A toy kitchen has a towel rail on its side, carried by a bracket at each end. Design one bracket that serves at both ends.

- The rail is a round bar of 18 mm. Its axis runs level, 30 mm out from the side panel's face.
- The rail must be trapped endways between the brackets and need no fastener of its own.
- The side panel is 12 mm board. It may be drilled, and the inside is open to a screwdriver.
- A child may hang on the rail with 90 N, at worst right beside one bracket.
- Children run past it and may fall on it, so no sharp corners.
- The bracket may reach 75 mm out from the panel.
- Two to a kitchen: 40,000 a year.

Both ends can use one shape if it is the same above and below its middle, since turning it over then makes the opposite hand. The bracket is a half-round tongue of 12 mm MDF, 54 mm long and 62 mm high, routed and painted. The 31 mm end radius leaves no corner, and the outer edges are rounded by 1.5 mm.

The rail sits in a blind seat, 18.5 mm across and 6 mm deep, so the two brackets trap it.

Two 4 mm wood screws come through the panel into 2.8 mm pilot holes, 25 mm deep in the straight edge. They stand 12 mm above and below the middle, which leaves 2.5 mm of board between the pilots and the seat. With all 90 N on one bracket, the moment is 90 × 30 = 2,700 N mm. Turning about the lower edge, the upper screw is pulled with about 52 N.

CAD program (CadQuery, mm):

```python
"""Towel bracket, lying on the face that takes the rail: x runs out from the side panel, y up it."""

import cadquery as cq

T = 12
EDGE_R = 1.5  # on the edges that a child meets
PLAY = 0.5
BRACKET_L, BRACKET_H = 54, 62
RAIL_D, RAIL_OUT, RAIL_SEAT = 18, 30, 6
SCREW_L, PILOT_D = 35, 2.8
BRACKET_PAIR = 12  # from their middle
MID = T / 2

# the rear bracket is the front one turned over
bracket = (
    cq.Workplane("XY")
    .moveTo(0, -BRACKET_H / 2)
    .lineTo(BRACKET_L - BRACKET_H / 2, -BRACKET_H / 2)
    .threePointArc((BRACKET_L, 0), (BRACKET_L - BRACKET_H / 2, BRACKET_H / 2))
    .lineTo(0, BRACKET_H / 2)
    .close()
    .extrude(T)
    .faces("|Z")
    .edges("not <X")
    .fillet(EDGE_R)
)

screw_holes = (
    cq.Workplane("YZ", origin=(0, 0, MID))
    .pushPoints([(-BRACKET_PAIR, 0), (BRACKET_PAIR, 0)])
    .circle(PILOT_D / 2)
    .extrude(SCREW_L - T + 2)
)
rail_seat = cq.Workplane("XY").center(RAIL_OUT, 0).circle((RAIL_D + PLAY) / 2).extrude(RAIL_SEAT)

result = bracket.cut(screw_holes).cut(rail_seat)
```
